A robot carries a plastic scoop at the end of a short stem. Design the stem.

Take z = 0 at the floor of the adapter's pocket, which is 20 mm across and 2 deep. In that floor are a central 6.6 mm hole, open from behind for a screw that can reach 12 mm past the floor, and a 3.2 mm hole 7 mm off the axis that sets the angle. The scoop has a blind round socket, 12 mm across and 17.5 deep, with its mouth at z = 64 and a 20 mm boss round it. A 3 mm hole crosses the socket at z = 72, in the plane of the off-centre hole.

Worst load: 49 N in any direction, 120 mm from the pocket's floor. The scoop must come off for washing or exchange and go back at the same angle. Dry parts, indoors. 100 a year.

The load bends the stem's foot with 49 × 0.12 = 5.9 N m. A body 19.96 mm across, turned from 22 mm bar of 6061-T6, fills the pocket and gives the widest foot it allows. To stay closed, that face needs a clamping force of about 8 × 5.9/0.020 = 2.4 kN, which one M6 gives easily. So there is a single central M6 thread, 14 mm deep, and a reamed 3 mm hole 7 mm off the axis for a dowel that fixes the angle.

The body is 64 mm long. At its shoulder it steps down to a tenon 11.92 mm across and 16 long, which slides into the scoop's socket and stops on its boss, short of the socket's end. A 3 mm cross hole, 8 mm from the shoulder, takes a spring pin: driven out, it frees the scoop. A hole through the axis also takes the pin with the scoop half a turn round, and the angle is not surely restored. So the cross hole passes 1 mm beside the axis: above it, seen from the scoop with the dowel's hole to the right. The scoop's designer is asked to move the scoop's hole 1 mm to the same side, as a scoop with its hole on the axis doesn't take the pin. Turned the wrong way, the two holes then stand 2 mm apart and the pin can't enter the stem.

Everything but the cross hole and the dowel's hole lies on the axis, so it is turned, then drilled and anodised.

CAD program (CadQuery, mm):

```python
"""Tool stem. The pocket's floor, the brief's z = 0, is at z = 44 here; the flange face, on which the adapter sits, is at z = 40."""

import math
import cadquery as cq

WRIST = 195
J6_SEAM = 147
ROLL_NOSE = 8
FIT = 0.02
BREAK = 0.4
DOWEL_D = 3
ADAPTER_THICK = 6
STEM_R, STEM_END, TENON_R, TENON_LENGTH, STEM_SINK = 10, 68, 6, 16, 2      # from the flange face
STEM_DOWEL_R, STEM_DOWEL_DEPTH = 7, 7
STEM_PIN_ASIDE = 1                                                 # the cross hole passes beside the axis; once the scoop's hole is moved alike, the scoop fits only one way round
PITCH = {6: 1.0}

FACE_Z = WRIST - J6_SEAM - ROLL_NOSE
STEM_SEAT, STEM_SHOULDER = FACE_Z + ADAPTER_THICK - STEM_SINK, FACE_Z + STEM_END


def blind_hole(x, d, depth, drill_d, drill_depth):
    """A tapped or reamed hole up from the seat, with its deeper core drill and 140 degree drill point."""
    r, core = d / 2, drill_d / 2
    tip = drill_depth + core * math.tan(math.radians(20))
    return (
        cq.Workplane("XZ", origin=(x, 0, STEM_SEAT))
        .polyline([(0, 0), (r, 0), (r, depth), (core, depth), (core, drill_depth), (0, tip)])
        .close()
        .revolve(360, (0, 0, 0), (0, 1, 0))
    )


tenon, pin = TENON_R - 2 * FIT, STEM_SHOULDER + TENON_LENGTH / 2

shank = (
    cq.Workplane("XY", origin=(0, 0, STEM_SEAT))
    .circle(STEM_R - FIT)
    .extrude(STEM_SHOULDER - STEM_SEAT)
    .faces("<Z").edges().chamfer(0.5)
    .faces(">Z").edges().chamfer(BREAK)
)
spigot = (
    cq.Workplane("XY", origin=(0, 0, STEM_SHOULDER))
    .circle(tenon)
    .extrude(TENON_LENGTH)
    .faces(">Z").edges().chamfer(1)
)
cross_hole = (
    cq.Workplane("YZ", origin=(-TENON_R, STEM_PIN_ASIDE, pin))
    .circle(3 / 2)
    .extrude(2 * TENON_R)
)

result = (
    shank.union(spigot)
    .cut(blind_hole(0, 6, 14, 6 - PITCH[6], 14 + 3 * PITCH[6]))
    .cut(blind_hole(STEM_DOWEL_R, DOWEL_D, STEM_DOWEL_DEPTH, DOWEL_D - 0.2, STEM_DOWEL_DEPTH + 1))
    .cut(cross_hole)
)
```
